- Closes one end of a driverless carrier and frames its service openings.
- Datum: the vehicle's centreline, and height above the floor.
- Rounded corners of the body begin at ±1,070. A floor sheet joins at height 200; the sloping deck's edge meets the face at 604.
- Two doors, 706 × 366, centred at ±584, height 408, lie flush in it.
- Their surface hinges stand at the outer edges. Each door has four M6 screws in the face, at ±953.5, heights 293, 323, 493 and 523. Threaded strips lie behind.
- A flush cover, 376 × 246, sits in the middle at height 470.
- At one side a scanner needs the corner free beyond 965, below height 290.
- 40 a year; indoors.

Three flush panels ask for one flat sheet with exact openings, so it is laser-cut from S235, 4 thick like the panels that lie in it.

Each opening is 3 larger all round than its panel: 712 × 372 for the doors and 382 × 252 for the cover. Corners are rounded to 14.

Between a door and the cover a post 37 wide remains. Above the doors only 10 is left, and above the cover 8, because the deck slopes down there. That strip is weak until the deck's edge is welded along it, so the sheet must be handled with care before.

The hinges' holes are plain, 6.6: M6 would find too little thread in 4 mm, and the strips behind have it.

One lower corner is cut away, 105 × 90, for the scanner's housing. The scanner hangs head down, and looks out below the sheet.

The model, in FreeCAD:

```python
"""End face."""

import math
import FreeCAD as App
import Part
from FreeCAD import Vector

HALF_W = 1150
HALF_L = 2500
DECK_Z = 700
SKIN_T = 4
DECK_T = 6
LEDGE_Z = DECK_Z - DECK_T
FACE_LOW = 200
RAIL_LOW = 290
CORNER_R = 80
CORNER_X = HALF_W - CORNER_R
SLOPE = 40
SLOPE_Y = 2393
DOOR_OPENING, DOOR_X, DOOR_Z, DOOR_GAP, DOOR_R = (712, 372), 584, 408, 3, 14
HINGE_X = DOOR_OPENING[0] / 2 - DOOR_GAP / 2
HINGE_Y = 100
HINGE_SCREW_X, HINGE_SCREW_Y = 15, 15
HATCH, HATCH_Z = (376, 246), 470
SCANNER_NOTCH_X = 965
CLEAR = {3: 3.4, 4: 4.5, 5: 5.5, 6: 6.6, 8: 9, 10: 11, 12: 13.5, 16: 17.5, 20: 22}  # ISO 273, medium


def both(value):
    return (-value, value)


def shifted(spots, x, y):
    return [(u + x, v + y) for u, v in spots]


def span(x0, y0, x1, y1):
    """A plate of the skin's thickness, from corner to corner."""
    return Part.makeBox(x1 - x0, y1 - y0, SKIN_T, Vector(x0, y0, 0))


def rounded(x, y, width, height, radius):
    """A plate with rounded corners, centred on x, y."""
    plate = span(x - width / 2, y - height / 2, x + width / 2, y + height / 2)
    corners = [e for e in plate.Edges if e.BoundBox.ZLength > SKIN_T / 2]
    return plate.makeFillet(radius, corners)


def holes(spots, diameter):
    """Cylinders for round holes through the skin."""
    return [Part.makeCylinder(diameter / 2, SKIN_T, Vector(x, y, 0)) for x, y in spots]


def slope_z(y):
    """The underside of the sloping deck end."""
    return LEDGE_Z - (y - SLOPE_Y) * math.tan(math.radians(SLOPE))


HINGE_SCREWS = [(0, y + v) for y in both(HINGE_Y) for v in both(HINGE_SCREW_Y)]
FACE_HINGE_SCREWS = [spot for x in both(DOOR_X + HINGE_X + HINGE_SCREW_X) for spot in shifted(HINGE_SCREWS, x, DOOR_Z)]

face = span(-CORNER_X, FACE_LOW, CORNER_X, slope_z(HALF_L))
cuts = [span(-CORNER_X, FACE_LOW, -SCANNER_NOTCH_X, RAIL_LOW)]
cuts += [rounded(x, DOOR_Z, *DOOR_OPENING, DOOR_R) for x in both(DOOR_X)]
cuts.append(rounded(0, HATCH_Z, HATCH[0] + 2 * DOOR_GAP, HATCH[1] + 2 * DOOR_GAP, DOOR_R))
cuts += holes(FACE_HINGE_SCREWS, CLEAR[6])
face = face.cut(cuts)

result = face.removeSplitter()
Part.show(result)
```
